This is the left longitudinal member of a spraying quadcopter's frame. It joins two arm roots and carries half of a 10 litre tank. Datum: its own axis, level with the rotors' centre.

- Arm roots, 40 x 40 mm, run outward, swept 40° forward and 28° back from square. Their flanks cross the axis 118 mm ahead and 236 mm behind.
- Cross members, 20 wide and 40 high, meet the inner face 86 ahead and 214 behind.
- A bar 101 behind is held by two M4 cap screws, 9 above and below the axis, driven from outside.
- A leg socket's 9.9 mm spigot enters from below, 215 behind.
- M3 screws: outer face, 68 ahead and 210 behind, 3 below the axis; underside, 15 ahead and 150 behind, 4 inboard.
- The tank needs the inner face 20 mm inboard of the axis. Cables run from root to root.
- Each rotor lifts 147 N, 373 mm outboard and 457 ahead or behind. The tank bears 10 behind.
- 600 a year.

The roots are 40 mm square and cables must run the whole way, so a 40 x 40 x 3 mm box fits both needs. I use 6061-T6, which welds well. The ends are sawn to the roots' angles, so each lies flat on its root's flank for welding.

Bending peaks near the tank at 147 x 0.467 = 69 N m. With an M3 hole in the lower wall about 4.9 cm³ remains, so the stress is 14 MPa. Twist of 55 N m adds 7 MPa of shear. Strength would allow a thinner wall, but 3 mm gives each M3 screw a full diameter of thread without inserts.

At the bar, 8 mm holes in the outer wall let the M4 heads through to clamp on the inner wall, which avoids crushing the box. A 10 mm hole underneath locates the leg socket. The holes are drilled in a jig.

The model, in CadQuery:

```python
"""Left beam."""

import math
import cadquery as cq

M3 = 3
CLEAR4 = 4.5
SIDES = (-1, 1)
ROTOR_X, ROTOR_Y, ARM_Z = 515, 457, 371
FRONT, REAR = -1, 1
SWEEP = {FRONT: 40, REAR: 28}
BOX, BOX_WALL, BOX_R = 40, 3, 1  # the wall takes one diameter of M3 thread
BEAM_X = 142
MID_Y = 101
MID_SCREW = 9
CLIP_X = 138
CLIP_Y = (-15, 150)
COVER_SCREW_Z = 368
SIDE_SCREW_Y = {FRONT: -68, REAR: 210}
LEG_Y = {FRONT: -135, REAR: 215}
STUB_SEAT = 10


def beam_end(end, x=BEAM_X):
    """Where the beam meets the root's flank."""
    sweep = math.radians(SWEEP[end])
    return end * (ROTOR_Y - (ROTOR_X - x) * math.tan(sweep) - BOX / 2 / math.cos(sweep))


h = BOX / 2
inside = BOX - 2 * BOX_WALL
ends = [(x, beam_end(end, BEAM_X + x)) for end in (FRONT, REAR) for x in (end * BOX, -end * BOX)]

tube = (
    cq.Workplane("XY")
    .box(BOX, 600, BOX)
    .edges("|Y")
    .fillet(BOX_R)
    .cut(cq.Workplane("XY").box(inside, 600, inside))
    .intersect(cq.Workplane("XY").polyline(ends).close().extrude(BOX, both=True))
)

outer_side = cq.Workplane("YZ", origin=(h, 0, 0))
underside = cq.Workplane("XY", origin=(0, 0, -h))

tube = (
    tube.copyWorkplane(underside)
    .center(0, LEG_Y[REAR])
    .circle(STUB_SEAT / 2)
    .cutBlind(4)
    .copyWorkplane(outer_side)
    .pushPoints([(y, COVER_SCREW_Z - ARM_Z) for y in SIDE_SCREW_Y.values()])
    .hole(M3, 4)
    .copyWorkplane(outer_side)
    .pushPoints([(MID_Y, s * MID_SCREW) for s in SIDES])
    .cboreHole(CLEAR4, 8, 4, BOX)
    .copyWorkplane(underside)
    .pushPoints([(CLIP_X - BEAM_X, y) for y in CLIP_Y])
    .circle(M3 / 2)
    .cutBlind(4)
)

result = tube
```
